Welders put nozzles, keys and gloves down on top of the laser cabinet, so its roof gets a sunken tray.

The roof is 1.5 mm sheet with an opening of 628 mm across by 456 mm deep. Take the underside of the roof as zero: the tray hangs from there, and there are 102 mm below it before the highest cable, which brings 400 V to the breaker, and 116 mm before the frame. Side to side there are 733 mm inside the cabinet, and 607 mm front to back under the level part of the roof. A stand for the welding gun, 66 × 56 mm at its foot, is to be fixed to the tray's floor on the left. Small parts must not roll off, and the roof's cut edge should not leave a gap beside the wall.

Allow 10 kg of tools. The workshop is dry, and the tray is coated together with the frame. Yearly need: 150.

I fold the tray from one laser-cut blank of 1.5 mm DC01: a floor and four upright walls. A drawn tray would have smoother corners but needs a press tool, which 150 a year don't justify.

It measures 636 × 464 mm outside, so the walls stand 4 mm outside the opening all round. The roof's edge covers them and leaves a lip that keeps small parts in. The tray is 90 mm deep, which leaves 12 mm above the mains cable and 26 mm above the frame.

Ten kilograms spread over the floor bend it by about 1.6 mm, which nobody will notice. The walls stop 3.5 mm short of the corners, so the four bends don't run into each other. That leaves a slit 2.8 mm wide at each corner, above 400 V wiring, and wire ends or a spilt drink would fall through. So after coating, all four are filled from inside the tray with a polyurethane sealant that doesn't sag, over their full height and down through the notch in the floor. The sealant laps onto both walls. A spilt drink then stays in the tray until it is wiped up, but the tray is for tools and not for liquids.

The model, in FreeCAD:

```python
"""Tray. Heights are from the shop floor, so the roof's underside lies at z = 1046.5; x = 0 is the cabinet's middle, and its front looks toward -y."""

import math
import FreeCAD as App
import Part
from FreeCAD import Vector


def folded(corner, across, height, t, radius, along):
    """U-shaped sheet of thickness t that lies inside the lines from this low corner across and up both sides; each corner is bent to this inside radius."""
    width = across.Length
    direction = Vector(across).normalize()

    def point(u, v):
        return corner + direction * u + Vector(0, 0, v)

    r = radius + t
    sides = []
    for shift in (0, t):
        m = r - (r - shift) * math.sqrt(0.5)
        sides += [
            Part.LineSegment(point(shift, height), point(shift, r)).toShape(),
            Part.Arc(point(shift, r), point(m, m), point(r, shift)).toShape(),
            Part.LineSegment(point(r, shift), point(width - r, shift)).toShape(),
            Part.Arc(point(width - r, shift), point(width - m, m), point(width - shift, r)).toShape(),
            Part.LineSegment(point(width - shift, r), point(width - shift, height)).toShape(),
        ]
    sides += [
        Part.LineSegment(point(0, height), point(t, height)).toShape(),
        Part.LineSegment(point(width, height), point(width - t, height)).toShape(),
    ]
    section = Part.Face(Part.Wire(Part.sortEdges(sides)[0]))
    return section.extrude(along)


SKIN = 1.5
ROOF_Z = 1048
TRAY, TRAY_DEPTH = (-318, 318, -60, 404), 90

(x0, x1, y0, y1), top, relief = TRAY, ROOF_Z - SKIN, 2 * SKIN + 0.5  # the slits that the relief leaves at the corners are sealed after coating
low = top - TRAY_DEPTH
tray = folded(Vector(x0, y0 + relief, low), Vector(x1 - x0, 0, 0), TRAY_DEPTH, SKIN, SKIN, Vector(0, y1 - y0 - 2 * relief, 0))
tray = tray.fuse(folded(Vector(x0 + relief, y0, low), Vector(0, y1 - y0, 0), TRAY_DEPTH, SKIN, SKIN, Vector(x1 - x0 - 2 * relief, 0, 0)))

result = tray.removeSplitter()
Part.show(result)
```
